Job: carry the motor of a small centrifuge on three rubber grommets, so that an uneven load doesn't shake the case. Datum: the motor's axis and front face; sizes in mm.

- Motor: boss 10 across and 2 high; two M2.5 threads, 16 apart on the x axis.
- Grommets: made for 8 mm holes in a panel of 1.5, 12 across. Their centres lie at a radius of 21, at 90, 210 and 330 degrees.
- A kerb surrounds the part at a radius of 29.5; it must not touch.
- Load: motor, rotor and tubes, about 120 g, turning at up to 7,400 rpm.
- Dry, but near spills.
- 20,000 a year.

Three grommets at a radius of 21 mm suggest a triangle with round corners. Each corner is an arc of 6.8 mm about its grommet's centre, which leaves 2.8 mm of metal round the 8 mm hole, almost twice the thickness. The corners reach a radius of 27.8 mm, 1.7 mm short of the kerb.

Galvanised steel strip, 1.52 mm thick, suits the grommets' groove and needs no coating afterwards. At this volume it is stamped.

The middle hole, 10.1 mm across, centres the motor by its boss. Only 1.55 mm is left between it and the 2.8 mm screw holes. They are therefore punched at separate stations: the middle hole first, which then serves as the pilot for the other holes and the blanking.

The part in build123d (millimetres):

```python
"""Motor plate."""

from build123d import *

MOTOR_BOSS_D = 10
MOTOR_SCREWS, MOTOR_SCREW_HOLE, MOUNT_BORE = [(-8, 0), (8, 0)], 2.8, MOTOR_BOSS_D + 0.1
MOUNT_T = 1.52
MOUNT_R = 21
MOUNT_LOBE = 6.8
GROMMET_HOLE = 8
GROMMETS = [p.position for p in PolarLocations(MOUNT_R, 3, 90)]

with BuildPart() as plate:
    with BuildSketch() as blank:
        RegularPolygon(MOUNT_R + 2 * MOUNT_LOBE, 3, rotation=90)
        fillet(blank.vertices(), MOUNT_LOBE)
        Circle(MOUNT_BORE / 2, mode=Mode.SUBTRACT)
        with Locations(*MOTOR_SCREWS):
            Circle(MOTOR_SCREW_HOLE / 2, mode=Mode.SUBTRACT)
        with Locations(*GROMMETS):
            Circle(GROMMET_HOLE / 2, mode=Mode.SUBTRACT)
    extrude(amount=MOUNT_T)

result = plate.part
```
